Three gear arbors of a dial indicator need their rear bearings carried in one piece, in line with the front bearings and removable for assembly. The datum is the rear-facing shoulder plane of two 4.5 mm pillars at 10 mm radius, 70° and 250°, whose 2.58 mm spigots stand 1.1 mm further back and take M1.6 pan screws. Ruby jewels, 2 mm across and 0.7 mm thick, have their front faces 0.51 mm behind the datum at the centre and at 7.1 mm, 160°, but 6.11 mm behind it at 8.45 mm, -22.25°. A 3.99 mm spindle slides along the 0° line with its axis 3.91 mm behind the datum, and the third arbor's 3.55 mm teeth mesh with it; everything goes from the front into a 26 mm bore, 8.9 mm deep behind the datum, with the spindle already in place, turned 10° clockwise as seen from the front and then swung into mesh, tooth loads are about 0.1 N, and 10,000 are needed a year.

The third jewel lies beyond the spindle while the other two lie in front of it, so a flat plate can't carry all three. The bridge is blanked from 1.21 mm brass C260 and one arm is cranked past the spindle. Bends of 1.2 mm inside radius, about one thickness, suit the sheet.

The flat part is a T, 5.4 mm wide, from pillar to pillar and out to the second arbor. Its ends reach 12.7 mm from centre, inside the 13 mm bore radius. The arm's 5 mm wide leg passes the spindle with 0.4 mm to spare. The arm's foot reaches 0.7 mm behind the spindle's edge, so the bridge can't go in straight; turned by 10°, the foot clears the spindle by 0.5 mm on its way in.

Bending scatters positions, so the 1.99 mm H6 jewel holes and the 2.6 mm pillar holes are reamed afterwards in one jig. The jewels are pressed in. The pillar holes slide over the spigots with 0.02 mm of play, and the pan screws clamp the bridge against the shoulders.

The model, in OpenSCAD:

```openscad
/*
Bridge.

z = 0 is the flat part's rear face, 1.21 mm behind the pillars' shoulder plane; z points to the front,
and angles run anticlockwise as seen from there. BRIDGE_Z and FOOT_TOP are heights above the indicator's rear face.
*/

$fn = 96;

CORNER_R = 0.5;
BRIDGE_W = 5.4;
BRIDGE_T = 1.21;
BRIDGE_Z = 9.2;
// an arm of the bridge, cranked past the spindle for the rack pinion
COCK_X = 2.4;
COCK_Y = -2.4;
COCK_W = 5;
COCK_R = 1.2;
FOOT_TOP = 4.3;
EYE_R = 1.9;
PILLAR_R = 10;
SPIGOT_HOLE = 2.6;
JEWEL_HOLE = 1.99;
MODULE = 0.3;
RACK_GEAR = [9, 0.5, 3.55];
MESH = 8.45;
RACK_Y = 1.7;
COUNTER_OFFSET = 7.1;
COUNTER_ANGLE = 160;
EPS = 0.01;

function polar(r, angle, about = [0, 0]) = about + r * [cos(angle), sin(angle)];

function arc(r, from, to, about, steps = $fn / 4) =
    [for (i = [0:steps]) polar(r, from + (to - from) * i / steps, about)];

PINION_ANGLE = -asin((RACK_Y + MODULE * (RACK_GEAR[0] / 2 + RACK_GEAR[1])) / MESH);
CENTRE = [0, 0];
PINION = polar(MESH, PINION_ANGLE);
COUNTER = polar(COUNTER_OFFSET, COUNTER_ANGLE);
ARBORS = [CENTRE, COUNTER, PINION];
ACROSS = COUNTER_ANGLE - 90;
PILLARS = [for (r = [PILLAR_R, -PILLAR_R]) polar(r, ACROSS)];
FOOT_X = COCK_X + 2 * COCK_R + BRIDGE_T;
LEG_L = BRIDGE_Z - FOOT_TOP - 2 * COCK_R;
FOOT_Z = FOOT_TOP - BRIDGE_Z - BRIDGE_T;

// A strip with round ends, centred at x = from and x = to before it is turned.
module slot(from, to, width, angle) {
    rotate(angle)
        hull()
            for (x = [from, to])
                translate([x, 0])
                    circle(d = width);
}

// A T from pillar to pillar and out to the counter arbor, with the root of the cranked arm.
module bridge_top() {
    linear_extrude(BRIDGE_T) {
        offset(r = -EYE_R)
            offset(delta = EYE_R) {
                slot(-PILLAR_R, PILLAR_R, BRIDGE_W, ACROSS);
                slot(COUNTER_OFFSET / 3, COUNTER_OFFSET, BRIDGE_W, COUNTER_ANGLE);
            }
        translate([COCK_X - BRIDGE_W, COCK_Y - COCK_W])
            square([BRIDGE_W, COCK_W]);
    }
}

// The end of the cranked arm, which carries the rack pinion's rear jewel.
module bridge_foot() {
    translate([0, 0, FOOT_Z])
        linear_extrude(BRIDGE_T)
            hull() {
                translate([FOOT_X, COCK_Y - COCK_W])
                    square(EYE_R);
                for (y = [COCK_Y - COCK_W + EYE_R, PINION[1]])
                    translate([PINION[0], y])
                        circle(r = EYE_R);
                translate([FOOT_X + 2 * CORNER_R, PINION[1] + EYE_R - 2 * CORNER_R])
                    circle(r = 2 * CORNER_R);
            }
}

// centres of the two bends
upper = [COCK_X, -COCK_R];
lower = [FOOT_X, -COCK_R - LEG_L];
outer_r = COCK_R + BRIDGE_T;

module leg() {
    translate([0, COCK_Y, 0])
        rotate([90, 0, 0])
            linear_extrude(COCK_W)
                polygon(concat(
                    [[COCK_X - EPS, BRIDGE_T]],
                    arc(outer_r, 90, 0, upper),
                    arc(COCK_R, 180, 270, lower),
                    [[FOOT_X + EPS, FOOT_Z + BRIDGE_T], [FOOT_X + EPS, FOOT_Z]],
                    arc(outer_r, 270, 180, lower),
                    arc(COCK_R, 0, 90, upper),
                    [[COCK_X - EPS, 0]]
                ));
}

module holes(d, places) {
    for (p = places)
        translate([p[0], p[1], FOOT_Z - EPS])
            cylinder(d = d, h = BRIDGE_T - FOOT_Z + 2 * EPS);
}

module bridge() {
    difference() {
        union() {
            bridge_top();
            leg();
            bridge_foot();
        }
        holes(JEWEL_HOLE, ARBORS);
        holes(SPIGOT_HOLE, PILLARS);
    }
}

bridge();
```
